This lid closes a drone's plug-in battery for good and stops it going in upside down. Datum: the middle of the pack's front edge, z from its underside, y to the rear. The tray below is 29 x 70 mm with 1.1 mm walls and ends at z 14.8, as does its cross wall at y 17.85. A charge board, 26.4 x 16 mm, has its top at 14.8, centred at y 9.2; it runs warm and must not lift. It carries a contact block at the front, 9 mm wide and 3.9 mm high, and a micro-USB socket at the +x side, y 9.4. Behind the wall the cell ends at z 17.7 under 3 mm of foam, and two thin sensor leads cross the wall. The bay's roof is at z 21.4, its corners sloping 45° down to z 19.2 at x ±14.5. One per aircraft, 100,000 yearly.

The sloping corners of the bay do the keying, so the lid's long edges carry matching 2 mm bevels. The tray's square lower edges will not pass there. The top is at z 21, 0.4 mm under the roof.

I mould it in ABS, so that it can be welded to a tray of the same plastic. A ridge 0.5 mm wide and 0.35 mm high runs round the rim and melts first. Four tongues reach 1.2 mm into the tray and locate the lid before the weld.

The ceiling is 1.1 mm thick, at z 19.9, which squeezes the foam from 3 to 2.2 mm and holds the cell still. Four ribs end 0.05 mm above the charge board and keep it down. Six slots over the board let its heat out. The rim is notched for the contacts and for the USB plug, and the cross wall for the sensor's leads.

CAD program (CadQuery, mm):

```python
"""Battery lid."""

import math
import cadquery as cq

DRAFT = 1.0
SHUT_OFF = 3.2  # lean of the edges along which the halves of a mould shut on each other
CORNER_R = 0.55
PACK_L, PACK_W, PACK_H, PACK_SEAM, PACK_WALL = 70, 29, 21, 14.8, 1.1
PACK_R = 1.6
PACK_KEY = 2.0
THIN = 1.0
WELD_W, WELD_H = 0.5, 0.35  # energy director
CHARGER_Y = 9.2
CHARGER_RIBS = (3.2, 15.6)
USB_Y = 9.4
BULKHEAD_Y = 17.85


def slope(degrees):
    return math.tan(math.radians(degrees))


def stack(*levels):
    """The pack's outline lofted straight through levels (height, inset): drafted walls and bevels."""
    sections = [
        cq.Sketch()
        .rect(PACK_W - 2 * inset, PACK_L - 2 * inset)
        .vertices()
        .fillet(PACK_R - inset)
        .moved(cq.Location(cq.Vector(0, PACK_L / 2, height)))
        for height, inset in levels
    ]
    return cq.Workplane("XY").placeSketch(*sections).loft(ruled=True)


def drafted(width, length, x, y, start, end, draft=DRAFT):
    """A prism that narrows from start toward end."""
    narrowing = 2 * abs(end - start) * slope(draft)
    return (
        cq.Workplane("XY", origin=(x, y, start))
        .rect(width, length)
        .workplane(offset=end - start)
        .rect(width - narrowing, length - narrowing)
        .loft(ruled=True)
    )


def pack_key(z, drop=0.0):
    """All that lies under the two long bevels of a pack whose underside is at z."""
    peak = z + PACK_H + PACK_W / 2 - PACK_KEY - drop
    return (
        cq.Workplane("XZ")
        .polyline([(-20, -60), (20, -60), (20, peak - 20), (0, peak), (-20, peak - 20)])
        .close()
        .extrude(120, both=True)
    )


def lid_notches():
    """For the contacts, and for a micro-USB plug."""
    contacts = drafted(9.2, 3.6, 0, 0, PACK_SEAM + 4, PACK_SEAM - 1, -SHUT_OFF)
    plug = drafted(3.6, 8.1, PACK_W / 2, USB_Y, PACK_SEAM + 2.9, PACK_SEAM - 1, -SHUT_OFF)
    return contacts.union(plug)


lid = stack((PACK_SEAM, 0), (PACK_H - 0.6, 0.08), (PACK_H, 0.6)).intersect(pack_key(0))

# a room on each side of the bulkhead, open at the seam, with its floor and its corners rounded
room = (
    drafted(PACK_W - 2 * PACK_WALL, PACK_L - 2 * PACK_WALL, 0, PACK_L / 2, PACK_SEAM, PACK_H - PACK_WALL)
    .intersect(pack_key(0, PACK_WALL * math.sqrt(2)))
    .cut(drafted(PACK_W, THIN, 0, BULKHEAD_Y, PACK_SEAM, PACK_H, -0.6))
    .edges("not <Z")
    .fillet(CORNER_R)
)
lid = lid.cut(room)

# the top of the bulkhead stays clear of the tray's,
lid = lid.cut(
    cq.Workplane("XY", origin=(0, BULKHEAD_Y, PACK_SEAM)).rect(PACK_W - 2 * PACK_WALL, 4).extrude(0.05)
)
# and is notched for the thermistor's leads
lid = lid.cut(drafted(2.4, 4, 0, BULKHEAD_Y, PACK_SEAM, PACK_H - 2))

ribs = cq.Workplane("XY")
for y in CHARGER_RIBS:  # ribs that hold the charge board down
    ribs = ribs.union(drafted(1.4, 1.2, PACK_W / 2 - 1.3, y, PACK_SEAM + 0.05, PACK_H - 0.7, -0.6))
for y in (BULKHEAD_Y + 3.9, PACK_L - 4.5):  # tongues that locate it in the tray
    ribs = ribs.union(
        drafted(1.1, 6, PACK_W / 2 - PACK_WALL - 0.64, y, PACK_SEAM - 1.2, PACK_H - 0.7, -0.6)
    ).union(
        cq.Workplane("XY", origin=(PACK_W / 2 - 1.0, y, PACK_SEAM))
        .rect(0.6, 6)
        .extrude(PACK_H - 0.7 - PACK_SEAM)
    )
ribs = ribs.mirror("YZ", union=True).intersect(pack_key(0, PACK_WALL / 2))
lid = lid.union(ribs)


def ridge(way):
    return stack(
        (PACK_SEAM - WELD_H, PACK_WALL / 2 + way * 0.04),
        (PACK_SEAM, PACK_WALL / 2 + way * WELD_W / 2),
    )


lid = lid.union(ridge(-1).cut(ridge(1)))  # energy director: it melts into the tray's rim
lid = lid.cut(lid_notches())

# vents over the charger
vents = (
    cq.Workplane("XY", origin=(0, CHARGER_Y + 1, PACK_H))
    .rarray(3.2, 1, 6, 1)
    .slot2D(10, 1.4, 90)
    .extrude(-PACK_WALL)
)
lid = lid.cut(vents)

result = lid
```
